- Joins a robot's forearm to the torque sensor of the joint that turns it.
- Datum: the sensor's end face, z = 0, forearm toward +z.
- Sensor: 53.9 mm pilot; eight M5 threads on a 42 mm circle; a 4 mm dowel on that circle standing out 5 mm; a 15.4 mm boss 3 mm high. Behind, its brim is 73 mm across, back to z −20.5.
- Forearm: flange face at z 14, 94 mm across, 14 mm thick; 70 mm spigot 5.5 mm long with a 1.5 mm O-ring. Its angle must be fixed.
- A seal sleeve, 78 mm bore, sits at z −22.6 to −16. The elbow ends at z −17, and is 95 mm across there, 103 from z −23 and 110 at z −31.
- The forearm goes on last and must be fastened from outside, past the elbow.
- A sensor plug needs a 15 × 8 mm passage, 32 mm off the axis.
- The arm's wires run through the middle of the sensor and the hub; their plugs, up to 14 mm wide, must pass the hub.
- Load: 150 N m bending, 70 N m torque. 2,000 a year.

All main faces are round about one axis, so the hub is turned from 6061-T6 and then milled and drilled.

An 8 mm floor takes eight M5, which hold 8 × 9 kN × 0.15 × 21 mm = 227 N m against 70. Behind it, a 75 mm pocket clears the sensor's brim, and a thin nose carries the seal sleeve.

The forearm is the hard side. Screws parallel to the axis in its face would put the driver inside the elbow. Eight M4 therefore lean 25° outward, in 10 mm counterbores, and a straight driver clears the elbow. They press with 8 × 4.5 × cos 25° = 33 kN. A full ring from 36 to 47 mm radius would open at 33 × (47² + 36²) / (4 × 47) = 615 N m; with the pockets I estimate 450, against 150.

The eight screws use places 40° apart. The ninth holds a 4 mm dowel that fixes the angle. A 70 mm bore centres the spigot, and a 2.2 mm step at its mouth squeezes the O-ring to 1.15 mm.

The model, in build123d:

```python
"""Forearm hub. The forearm is bolted on its face. At 4.5 kN each the screws press with 33 kN, which holds 450 N m of bending shut, against 150 at most.
z = 0 lies 51 mm behind the sensor's end face, and the forearm is toward +z"""

import math
from types import SimpleNamespace as Sizes
from build123d import *

SHOULDER_H = 245
UPPER_L = 540
FORE_L = 540
WRIST_OFFSET = 150
ARM_OFFSET = 200  # the upper arm lies this far beside J1
SEAM_J1, SEAM_J2, SEAM_J3, SEAM_J4, SEAM_J5, SEAM_J6 = 162, 95, 128, 122, 70, 101  # from the corner of the link that houses the drive
SEAM_GAP = 1
LEDGE_J1, LEDGE_J2, LEDGE_J3, LEDGE_J4, LEDGE_J5, LEDGE_J6 = 118, 51, 87, 88, 55, 68  # where the drives seat
RING_J6 = 82
FORE_ROOT = 153
SEAL_W, SEAL_STEP, NOSE_L, WEAR_T = 5, 0.5, 7, 1  # a seam's lip seal, the shoulder behind it, the next link's nose inside it
GLAND = 1.15
GLAND_W = 2.2
SHOULDER = Sizes(ball=77, full=2.7, blend=26, wall=7, tube=[(0, 77), (138, 76.5)], barrel=[(0, 77), (ARM_OFFSET - SEAM_J2 - SEAM_GAP, 77)],
                 slant=45, cut=0.5, screws=[(-92, 0), (92, 0), (-62, 51), (62, 51)], earth=(0, 66))
WRIST = Sizes(ball=55, full=2, blend=30, wall=5, tube=[(0, 55), (40, 51), (RING_J6, 45.5), (SEAM_J6, 44)], barrel=[(0, 55), (40, 49.5), (WRIST_OFFSET - SEAM_J5 - SEAM_GAP, 43.5)],
              slant=45, cut=0.5, screws=[(-17, 44), (45, 27)], earth=(12, 44))
SLEEVE_R = 47
HUB_R = 35
HUB_DOWEL_R = 41.5
ROOT_SCREWS, ROOT_SCREW, ROOT_SCREW_R, ROOT_LEAN, ROOT_GRIP = 8, (4, 14), 40.6, 25, 5  # count and size, radius in the flange's face, lean, and the hub under each head
EDGE = 0.4
SEAT_PLAY = 0.03
PILOT = 3
SPIGOT = 3
SPRING_GAP = 1
CHIP_H = 0.9
AIR_GAP = 0.4
TRACK_L = 6
TRACK_SCREW_IN = 2.3
TRACK_SET = 0.5
RISER = 12
TALL_RISER = 40
IO_POST_X = 26
BOARD_T = 1.6
GAUGE_SLOT = (15, 8)
GAUGE_OUT = 5.2
DOWEL = 4
CLIP_X = 18


def kit(**sizes):
    """What the drives with one size of shaft share, with the heights of the motor's encoder hub over its tracks worked out."""
    k = Sizes(**sizes)
    shield = k.post - CHIP_H - AIR_GAP
    k.hub_back, k.hub_end = shield - k.brake_l - TRACK_SET - 0.2, shield - 12
    k.tail = k.hub_back - 2 * TRACK_SCREW_IN
    k.steady_z = k.tail - TRACK_SET - 0.2 - k.steady.bearing_w
    return k


LARGE = kit(name="Large", journal=15, bore=12, bearing="6806", bearing_r=21, bearing_w=7, shoulder=16.5, lip=19, seal_r=20, seal_w=4, nose=13, nose_seal_r=17, nose_seal_w=4,
            tube=(9.5, 11), tube_seat=10.75, brake_l=17, brake_screw=25, pole_pairs=64, tracks=(22.5, 26.1), track_bore=18, track_r=27.5,
            steady=Sizes(bearing="6705", journal=12.5, bearing_r=16, bearing_w=4), post=25, post_r=41.5, board_r=46, board_hole=18.5, lean=15)
SMALL = kit(name="Small", journal=10, bore=7, bearing="6704", bearing_r=13.5, bearing_w=4, shoulder=11.2, lip=12.2, seal_r=13, seal_w=4, nose=8.5, nose_seal_r=11.5, nose_seal_w=3,
            tube=(5.5, 6.5), tube_seat=6.25, brake_l=14, brake_screw=20, pole_pairs=32, tracks=(9.45, 13.05), track_bore=8, track_r=14.5,
            steady=Sizes(bearing="6702", journal=7.5, bearing_r=10.5, bearing_w=4), post=27, post_r=28.3, board_r=32.5, board_hole=7.9, lean=22.5)
LARGE_BRAKE = Sizes(name="Large brake", kit=LARGE, r=37, screw_r=33.5, holds=3.5, watts=7, grams=(370, 55))
MIDDLE_BRAKE = Sizes(name="Middle brake", kit=LARGE, r=34.5, screw_r=31, holds=1.8, watts=6, grams=(290, 45))
SMALL_BRAKE = Sizes(name="Small brake", kit=SMALL, r=24, screw_r=21, holds=0.6, watts=4, grams=(105, 15))


def drive_size(**sizes):
    """One size of drive, with the heights of its stack worked out."""
    j = Sizes(**{"motor_size": sizes["name"], **sizes})
    j.ring_z = j.flange_t + j.brim_t
    j.ring_top = j.ring_z + j.ring_w
    j.spline_z = j.ring_top + 1
    j.sensor_z = j.spline_z + j.spline_t
    j.out_z = j.sensor_z + j.hat_h
    j.back_z = j.out_z + j.floor_t
    j.seal_z = j.kit.bearing_w + SPRING_GAP + 2
    j.hub_z = j.seal_z + j.kit.seal_w
    j.seat_r, j.body_r, j.stack_z = j.r + SEAT_PLAY, j.stator_r + 7, -1 - j.winding
    j.ledge_r, j.tower_r, j.shield_screw_r = j.body_r + 1.5, j.body_r - 3.6, j.body_r - 3.5
    j.rear_z = j.stack_z - j.stack - j.winding - 1 - SPIGOT
    j.shield_z = j.rear_z - j.shield_t
    j.brake_z, j.board_z = j.shield_z - j.kit.brake_l, j.shield_z - j.kit.post
    j.track_z, j.outer_track_z = j.board_z + CHIP_H + AIR_GAP, j.board_z - BOARD_T - CHIP_H - AIR_GAP
    j.tail_z, j.stop_z, j.tube_z = j.track_z + j.kit.tail, j.track_z + j.kit.hub_end + TRACK_SET, j.outer_track_z - TRACK_L - 0.6
    j.crown_z, j.boss_z, j.boss_r = j.out_z - j.crown_t, j.out_z + SPIGOT, j.kit.tube[1] + 1.2
    j.nose_z = j.crown_z + j.kit.nose_seal_w
    j.land_r, j.seam_r = j.r - SEAL_W - WEAR_T, j.r + SEAL_STEP
    return j


SIZE_32 = drive_size(name="32", kit=LARGE, brake=LARGE_BRAKE, ratio=120, r=71, mount_r=66, screw=5, count=12, mount_l=40, keep_l=30, ledge_t=14, flange_t=8, brim_t=4, ring_w=20, race_r=58,
                     cup_r=40, spline_r=55, spline_t=14, sensor_count=12, sensor_screw_r=50, sensor_screw_l=30, hat_brim=5, hat_r=44, hat_h=24, crown_t=9,
                     link_r=36, link_screw=6, link_count=12, link_l=20, floor_t=12, stator_r=50, gap_r=35, stack=19, winding=6, shield_t=7,
                     motor=3.2, rpm=2500, rated=270, peak=450, speed=120, amps=2.9, gear_grams=(220, 380, 430), race_grams=(770, 760), motor_grams=(770, 370))
SIZE_25 = drive_size(name="25", kit=LARGE, brake=MIDDLE_BRAKE, ratio=100, r=55, mount_r=51, screw=4, count=12, mount_l=35, keep_l=25, ledge_t=14, flange_t=7, brim_t=3, ring_w=16, race_r=45,
                     cup_r=32, spline_r=42.5, spline_t=10, sensor_count=12, sensor_screw_r=38.5, sensor_screw_l=25, hat_brim=4, hat_r=34, hat_h=22, crown_t=9,
                     link_r=27, link_screw=5, link_count=12, link_l=16, floor_t=9, stator_r=38, gap_r=27, stack=17, winding=5, shield_t=7,
                     motor=1.7, rpm=3200, rated=120, peak=200, speed=180, amps=1.9, gear_grams=(100, 160, 165), race_grams=(360, 300), motor_grams=(370, 135))
SIZE_20 = drive_size(name="20", kit=SMALL, brake=SMALL_BRAKE, ratio=100, r=45, mount_r=42, screw=3, count=12, mount_l=30, keep_l=22, ledge_t=12.5, flange_t=6, brim_t=3, ring_w=14, race_r=38,
                     cup_r=25.5, spline_r=35, spline_t=8, sensor_count=16, sensor_screw_r=31, sensor_screw_l=20, hat_brim=4, hat_r=27, hat_h=19, crown_t=8,
                     link_r=21, link_screw=5, link_count=8, link_l=16, floor_t=8, stator_r=25, gap_r=16.5, stack=14, winding=4, shield_t=7, motor_size="17",
                     motor=0.5, rpm=3500, rated=40, peak=70, speed=180, amps=0.7, gear_grams=(72, 85, 100), race_grams=(190, 220), motor_grams=(125, 45))
SIZE_17 = drive_size(name="17", kit=SMALL, brake=SMALL_BRAKE, ratio=100, r=40, mount_r=37, screw=3, count=8, mount_l=30, keep_l=20, ledge_t=12.5, flange_t=6, brim_t=3, ring_w=13, race_r=33,
                     cup_r=21.5, spline_r=30, spline_t=7, sensor_count=8, sensor_screw_r=27, sensor_screw_l=20, hat_brim=3, hat_r=23, hat_h=17, crown_t=7,
                     link_r=18, link_screw=4, link_count=6, link_l=14, floor_t=7, stator_r=25, gap_r=16.5, stack=14, winding=4, shield_t=7,
                     motor=0.5, rpm=3500, rated=40, peak=70, speed=180, amps=0.7, gear_grams=(55, 45, 65), race_grams=(150, 170), motor_grams=(125, 45))


def polar(r, degrees):
    return r * math.cos(math.radians(degrees)), r * math.sin(math.radians(degrees))


def circle_of(r, count, first=None):
    """Points evenly spaced on a circle; they straddle the X axis unless the first one's angle is given."""
    return [polar(r, (180 / count if first is None else first) + 360 * k / count) for k in range(count)]


def frame(origin, z, x):
    return Plane(origin, x_dir=x, z_dir=z).location


def stepped(outside, inside, edge=EDGE, bevels=None):
    """The section of a turned piece, its edges broken. Both lists rise: z, radius, z, radius, ... z. bevels: the depth and length of other chamfers, by their corners."""
    corners = lambda s: [(s[k], s[k + end]) for k in range(1, len(s), 2) for end in (-1, 1)]
    ring, points = [Vector(p) for p in corners(outside) + corners(inside)[::-1]], []
    for a, b, c in zip(ring[-1:] + ring, ring, ring[1:] + ring[:1]):
        size = min(edge, 0.6 * (a - b).length, 0.6 * (c - b).length)
        depth, length = (bevels or {}).get((b.X, b.Y), (size, size))
        convex = (b - a).cross(c - b).Z > 0 and b.X > 0 and depth
        points += [b + (p - b).normalized() * (length if p.X == b.X else depth) for p in (a, c)] if convex else [b]
    return [(round(p.X, 4), round(p.Y, 4)) for p in points]


def section(points):
    with BuildSketch(Plane.XZ, mode=Mode.PRIVATE) as sketch:
        Polygon(*points, align=None)
    return sketch.sketch


def turned(points, mode=Mode.ADD, arc=360):
    revolve(section(points), Axis.Z, arc, mode=mode)


def holes(kind, d, points, top, depth, through=True):
    """A group of holes down from z = top: "drill", "flat" (a counterbore), "ream" or "tap"."""
    return Sizes(kind=kind, d=d, points=points, top=top, depth=depth, through=through)


PITCH = {3: 0.5, 4: 0.7, 5: 0.8, 6: 1, 8: 1.25, 10: 0.75, 16: 1, 25: 1.5}


def drilled(groups, at=Location()):
    """Cuts groups of holes; a blind thread is drilled 3 pitches deeper."""
    for h in groups:
        steps = [(h.d, h.depth + 0.01 * h.through)]
        if h.kind == "tap" and not h.through:
            steps.append((h.d - PITCH[h.d], h.depth + 3 * PITCH[h.d]))
        for d, depth in steps:
            with Locations(*(at * Pos(x, y, h.top + 0.5 - depth / 2) for x, y in h.points)):
                Cylinder(d / 2, depth + 1, rotation=(0, 0, 7), mode=Mode.SUBTRACT)


def way(at, x=0, y=0, z=0):
    return [round(v, 7) for v in ((at * Pos(x, y, z)).position - at.position).normalized()]


FLIP = Rot(180, 0, 0)
HEAD = Pos(UPPER_L, 0, 0) * Rot(0, 180, 0)  # the upper arm's second corner


def seat(j, origin, z, cable):
    """Where a drive sits in its link, turned so that its sockets lie clear of the cable's way."""
    return frame(origin, z, cable) * Rot(0, 0, -j.kit.lean)


X, Y, Z = Vector(1, 0, 0), Vector(0, 1, 0), Vector(0, 0, 1)
AXES = {
    "J1": Sizes(size=SIZE_32, house="shoulder", driven="base", mouth=SHOULDER.tube[-1][0] - LEDGE_J1, seam=SEAM_J1 - LEDGE_J1, pocket=62, pad=0, riser=LARGE.post,
                seat=seat(SIZE_32, X * LEDGE_J1, X, Z) * Rot(0, 0, -LARGE.lean), out=frame(Z * (SHOULDER_H - LEDGE_J1), -Z, X)),
    "J2": Sizes(size=SIZE_32, house="upper arm", driven="shoulder", mouth=SEAM_J2 - LEDGE_J2, seam=SEAM_J2 - LEDGE_J2, pocket=62, pad=1, riser=RISER,
                seat=seat(SIZE_32, Y * LEDGE_J2, Y, X), out=frame(Y * (ARM_OFFSET - LEDGE_J2), -Y, -X)),
    "J3": Sizes(size=SIZE_25, house="upper arm", driven="elbow", mouth=SEAM_J3 - LEDGE_J3, seam=SEAM_J3 - LEDGE_J3, pocket=46.5, pad=1, riser=TALL_RISER,
                seat=HEAD * seat(SIZE_25, Y * LEDGE_J3, Y, X), out=frame(Y * (ARM_OFFSET - LEDGE_J3), -Y, -X)),
    "J4": Sizes(size=SIZE_20, house="elbow", driven="forearm", mouth=SEAM_J4 - LEDGE_J4, seam=SEAM_J4 - LEDGE_J4, pocket=37.5, pad=0, riser=RISER,
                seat=seat(SIZE_20, X * LEDGE_J4, X, Y), out=frame(X * (FORE_L - LEDGE_J4), -X, Y)),
    "J5": Sizes(size=SIZE_17, house="forearm", driven="wrist", mouth=SEAM_J5 - LEDGE_J5, seam=SEAM_J5 - LEDGE_J5, pocket=40.8, pad=1, riser=RISER,
                seat=seat(SIZE_17, Y * LEDGE_J5, Y, X), out=frame(Y * (WRIST_OFFSET - LEDGE_J5), -Y, -X)),
    "J6": Sizes(size=SIZE_17, house="wrist", driven="tool", mouth=WRIST.tube[-1][0] - LEDGE_J6, seam=SEAM_J6 - LEDGE_J6, pocket=32.5, pad=0, riser=LARGE.post,
                seat=seat(SIZE_17, X * LEDGE_J6, X, Y), out=Location()),
}
CLEAR = {3: 3.4, 4: 4.5, 5: 5.5, 6: 6.6, 8: 9}
WASHERS = {4: (9, 0.8), 5: (10, 1), 6: (12, 1.6)}  # ISO 10673: across, thick
HUB_Z = FORE_ROOT - LEDGE_J4


def floor_holes(name):
    """The holes in the floor that is screwed to a torque sensor, seen from the sensor (turned over by FLIP)."""
    j, depth = AXES[name].size, AXES[name].size.floor_t + AXES[name].pad
    small = ([] if name == "J4" else [(CLIP_X, 0)]) + ([(IO_POST_X, 0), (-IO_POST_X, 0)] if name == "J1" else [])
    groups = [holes("drill", CLEAR[j.link_screw], circle_of(j.link_r, j.link_count), -j.out_z, depth), holes("drill", DOWEL + 0.1, [(-j.link_r, 0)], -j.out_z, depth)]
    groups += [holes("tap", 3, small, -j.out_z, depth)] if small else []
    return groups + ([holes("tap", 3, [(IO_POST_X, 0), (-IO_POST_X, 0)], PILOT - j.out_z, PILOT + depth)] if name == "J6" else [])


def gauge_slot(name, at=Location()):
    j = AXES[name].size
    with BuildSketch(Plane(at).offset(j.out_z - PILOT - 1), mode=Mode.PRIVATE) as sketch:
        with Locations((0, j.hat_r + GAUGE_OUT)):
            SlotOverall(*GAUGE_SLOT)
    extrude(sketch.sketch, PILOT + j.floor_t + AXES[name].pad + 2, dir=way(at, z=1), mode=Mode.SUBTRACT)


ROOT_PLACES = [Rot(0, 0, 360 * (n + 1) / (ROOT_SCREWS + 1)) * Pos(ROOT_SCREW_R, 0, HUB_Z) * Rot(0, 180 - ROOT_LEAN, 0) for n in range(ROOT_SCREWS)]
ROOT_SPOT = 1.1  # each slanted clearance hole is drilled this far past the face, so that it opens fully


def nosed_section(name, outside, inside):
    """The section of a turned piece that sits on a torque sensor: nose, pocket, pilot and floor, and the two lists that go on from there."""
    a, j = AXES[name], AXES[name].size
    face = a.seam + SEAM_GAP
    return stepped([face - NOSE_L, j.land_r, face, *outside], [face - NOSE_L, a.pocket, j.out_z - PILOT, j.hat_r, j.out_z, j.boss_r + 0.3, j.back_z, *inside])


HUB_SECTION = nosed_section("J4", [SLEEVE_R, HUB_Z], [HUB_R, HUB_Z - GLAND_W, HUB_R + GLAND, HUB_Z])
HUB_DOWEL_HOLE = [holes("ream", DOWEL - 0.02, [(HUB_DOWEL_R, 0)], HUB_Z, 7.5, through=False)]
HUB_SCREW_HOLE = [holes("flat", WASHERS[ROOT_SCREW[0]][0] + 1, [(0, 0)], ROOT_GRIP + 22, 22, through=False), holes("drill", CLEAR[ROOT_SCREW[0]], [(0, 0)], ROOT_GRIP, ROOT_GRIP + ROOT_SPOT)]

with BuildPart() as part:
    turned(HUB_SECTION)
    drilled(floor_holes("J4"), FLIP)
    drilled(HUB_DOWEL_HOLE)
    gauge_slot("J4")
    for at in ROOT_PLACES:
        drilled(HUB_SCREW_HOLE, at)

result = part.part
```
